The foot of a lifting column that carries a heavy overhanging arm. It joins the column to a workshop's concrete floor.

Datum: x from the column's centreline, y to the rear from a line 15 mm before the front posts' faces.
- Four square tube posts, 120 wide and closed at the top, are welded on at x ±470, y 75 and y 605.
- Side walls stand at x ±500 to ±510 between the posts.
- Two rail beams stand at x ±250 to ±410, y 84 to 114.
- A gusset before each front post reaches forward to y -155.
- A rear sill stands at y 665 to 677.
- A bellows is clamped on top by a strip with four M6 screws at x ±70 and ±210, y 64.
- The arm tips the column forward with about 40 kN m. Only the floor resists it.
- Indoors, with spatter and dust.
- 20 a year.

The plate has to spread a tipping moment into concrete, so it reaches past the column on all sides: 1,250 by 895 mm. Eight 24 mm holes take M20 anchors, three along each side and two between the rear posts, where the pull is greatest. Shared by distance from the front edge, 40 kN m puts about 11 kN on each rear anchor.

The side anchors stand 65 mm outside the posts. On a strip 130 wide, 11 kN x 65 mm bends 25 mm plate to about 53 MPa, low for S355, and the plate stays stiff under the column.

A 25 mm hole under each post lets hot air out while the tube's ends are welded shut. The M6 holes are blind, with 14 mm of thread. The outline and large holes are laser-cut, which needs no tooling, and the threads are drilled in a jig.

CAD program (FreeCAD, mm):

```python
"""Base plate."""

import math

import FreeCAD as App
import Part
from FreeCAD import Vector


def tan(degrees):
    return math.tan(math.radians(degrees))


def grid(xs, ys):
    return [(x, y) for x in xs for y in ys]


def both(value):
    return (-value, value)


BASE_W, BASE_FRONT, BASE_BACK, BASE_T, BASE_R = 1250, -215, 680, 25, 25
ANCHOR_HOLE = 24
ANCHORS = grid(both(595), (-175, 220, 615)) + grid(both(220), (580,))
POST_X, POST_FRONT_Y, POST_REAR_Y = 470, 75, 605
VENT_D = 25  # under each post
STRIP_Y = 64
STRIP_SCREWS = (-210, -70, 70, 210)
PITCH = {4: 0.7, 5: 0.8, 6: 1, 8: 1.25, 10: 1.5, 12: 1.75, 14: 2, 16: 2, 20: 2.5, 22: 1.5, 25: 1.5, 32: 1.5}
TAP_DRILL = {4: 3.3, 5: 4.2, 6: 5, 8: 6.8, 10: 8.5, 12: 10.2, 14: 12, 16: 14, 20: 17.5, 25: 23.5, 32: 30.5}


def tapped(top, at, d, length):
    r = TAP_DRILL[d] / 2
    depth = length + 3 * PITCH[d]
    tip = r / tan(59)
    tools = []
    for x, y in at:
        tools.append(Part.makeCylinder(d / 2, length, Vector(x, y, top - length)))
        tools.append(Part.makeCylinder(r, depth, Vector(x, y, top - depth)))
        tools.append(Part.makeCone(0, r, tip, Vector(x, y, top - depth - tip)))
    return tools


BASE_HOLES = tapped(BASE_T, grid(STRIP_SCREWS, (STRIP_Y,)), 6, 14)


def pierce(d, at):
    return [Part.makeCylinder(d / 2, BASE_T, Vector(x, y, 0)) for x, y in at]


plate = Part.makeBox(BASE_W, BASE_BACK - BASE_FRONT, BASE_T, Vector(-BASE_W / 2, BASE_FRONT, 0))
corners = [e for e in plate.Edges if abs(e.BoundBox.ZLength - BASE_T) < 0.01]
plate = plate.makeFillet(BASE_R, corners)
plate = plate.cut(pierce(ANCHOR_HOLE, ANCHORS))
plate = plate.cut(pierce(VENT_D, grid(both(POST_X), (POST_FRONT_Y, POST_REAR_Y))))
plate = plate.cut(BASE_HOLES)

result = plate.removeSplitter()
Part.show(result)
```
